The left end wall of a printer's hot chamber, with gas near 180 °C inside, needs lagging, 300 pieces a year. From the deck's top and the front wall's outer face, the end wall reaches 395 mm up and 572 mm back; boards on the front and rear walls stand 20 mm proud of them and end flush with the end wall, and a roof board will lie across the top. At its foot the chamber has a flange that stands out 20 mm, whose screw heads reach 6.75 mm above the deck, and the deck itself ends 23 mm from the wall.

A rigid board that stands the wall's heat without a frame is the simplest lagging, so I use ceramic fibre board, sawn to size under dust extraction and bonded to the steel.

The deck ends 23 mm out, and nothing should overhang it, because the chamber travels into the machine on that deck. A 20 mm board stays 3 mm inside the edge.

I make it 612 mm wide, 20 mm more than the wall at each end. It then covers the cut ends of the front and rear boards. The foot starts 10 mm above the deck, which clears the screw heads by 3.25 mm. The top is level with the chamber's roof at 395 mm, so the roof board can lie across it. That leaves a plain rectangle of 612 × 385 × 20 mm.

The model, in OpenSCAD:

```openscad
// End insulation, in the machine's coordinates: the deck's top is at z = 1047,
// the front wall's outer face at y = 124 and the end wall's outer face at x = -422.

$fn = 96;

CHAMBER_X = -420;
CHAMBER_Y = [126, 694];
CHAMBER_FOOT = 1049;
CHAMBER_TOP = 1440;
LINER = 2;
LAGGING = 20;
ROOF_Z = CHAMBER_TOP + LINER;

module block(x0, x1, y0, y1, z0, z1) {
    translate([x0, y0, z0])
        cube([x1 - x0, y1 - y0, z1 - z0]);
}

block(CHAMBER_X - LINER - LAGGING, CHAMBER_X - LINER,
      CHAMBER_Y[0] - LINER - LAGGING, CHAMBER_Y[1] + LINER + LAGGING,
      CHAMBER_FOOT + 8, ROOF_Z);
```
